On the lock side of each air shower door, a magnet interrupts the frame's stop at mid-height. Please design the seal that runs from one end of this magnet to the nearest corner of the frame. Seen from outside, it lies below the magnet on a right-hand jamb and above it on a left-hand one.

The stop is a face 15 mm wide, flat but for its free edge, which is rounded to a radius of 3.7 mm. Measured across it from the rebate's corner, which has a 2.5 mm inside radius, the leaf covers everything beyond 5 mm. Here the leaf comes on almost squarely and halts 4 mm in front of the stop, when its steel plate lies on the magnet.

Measured from mid-height, the magnet's cut-out ends at 100.3 mm and the rebate at 917.5 mm. There a cross seal, which also starts 2.5 mm in, meets yours at 45°.

The magnet holds only by flat contact, so the seal must never keep the leaf off it; a light spring closer is all that shuts the door. With the door open, nothing should show beyond the stop's edge. Cleaning is daily, with 70% isopropanol. Two per cabin makes 600 a year.

The magnet needs the leaf fully home, so the seal touches it with a thin lip only. The lip is 0.7 mm thick (0.8 mm measured square to the stop) and stands 6.5 mm off the stop in a gap of 4, which leaves 2.5 mm to fold. I expect about 2 N per metre for that, still to be tested; over 0.815 m it is 1.6 N.

The lip springs from a solid heel, 3.5 mm wide and 2 mm high. That is half the gap, so the shut leaf stays 2 mm clear of it. A heel of 4 mm or more could carry the leaf and leave the magnet without contact.

The foot is 8.5 mm wide and is glued on from 2.5 mm outward, past the corner's radius. It ends at 11 mm, and the stop is flat up to 11.3 mm. The lip's tip then lies at 14.5 mm, just inside the stop's edge.

The EPDM profile withstands isopropanol. It is sawn to 815 mm, square where it meets the magnet and at 45° at the frame's corner.

CAD program (build123d, mm):

```python
"""Right lock seal.

x runs across the stop, from 2.5 past the rebate's corner. The stop's face is y = 0, with the leaf on the minus side.
z runs from mid-height toward the frame's corner: down on a right-hand jamb, up on a left-hand one.
"""

from build123d import *

HEIGHT = 2100
ROOF = 140
BASE = 25
CEILING = HEIGHT - ROOF
R_LONG = 2.5  # inside radius of the full-height folds
FRAME_DEPTH = 70
FRAME_HEIGHT = CEILING - BASE
FRAME_FACE = 50
REBATE = 44
LEAF = 40
MID_RAIL = 100
SEAL_FOOT, SEAL_HEEL, SEAL_LIP, SEAL_WALL = 8.5, 3.5, (12, 6.5), 0.8  # the door folds the lip with 2 N a metre
SEAL_GAP, DOOR_SEAL_X = REBATE - LEAF, FRAME_FACE + R_LONG
HEEL_HEIGHT = SEAL_GAP / 2  # the shut door stays clear of the heel, so that it always lands on its magnet
DOOR_SEAL = [(0, 0), (0, -HEEL_HEIGHT), (SEAL_HEEL, -HEEL_HEIGHT), (SEAL_LIP[0], -SEAL_LIP[1]), (SEAL_LIP[0], SEAL_WALL - SEAL_LIP[1]),
             (SEAL_HEEL, SEAL_WALL - HEEL_HEIGHT), (SEAL_HEEL, -SEAL_WALL), (SEAL_FOOT, -SEAL_WALL), (SEAL_FOOT, 0)]
JAMB_SEAL = FRAME_HEIGHT - 2 * DOOR_SEAL_X
LOCK = (25, 21, 200)
LOCK_PLAY = 0.3
Z = Vector(0, 0, 1)


def member(section, length):
    """A length of section along z, mitred at both ends."""
    with BuildPart() as part:
        extrude(section, length / 2, both=True)
        with BuildSketch(Plane.XZ):
            Polygon((0, -length / 2), (MID_RAIL, MID_RAIL - length / 2), (MID_RAIL, length / 2 - MID_RAIL), (0, length / 2), align=None)
        extrude(amount=2 * FRAME_DEPTH, both=True, mode=Mode.INTERSECT)
    return part.part


def rubber_member(outline, length):
    with BuildSketch() as section:
        Polygon(*outline, align=None)
    return member(section.sketch, length)


hand = 1

with BuildPart() as part:
    add(rubber_member(DOOR_SEAL, JAMB_SEAL))
    split(bisect_by=Plane(origin=Z * hand * (LOCK[2] / 2 + LOCK_PLAY), z_dir=Z * hand))

result = part.part
```
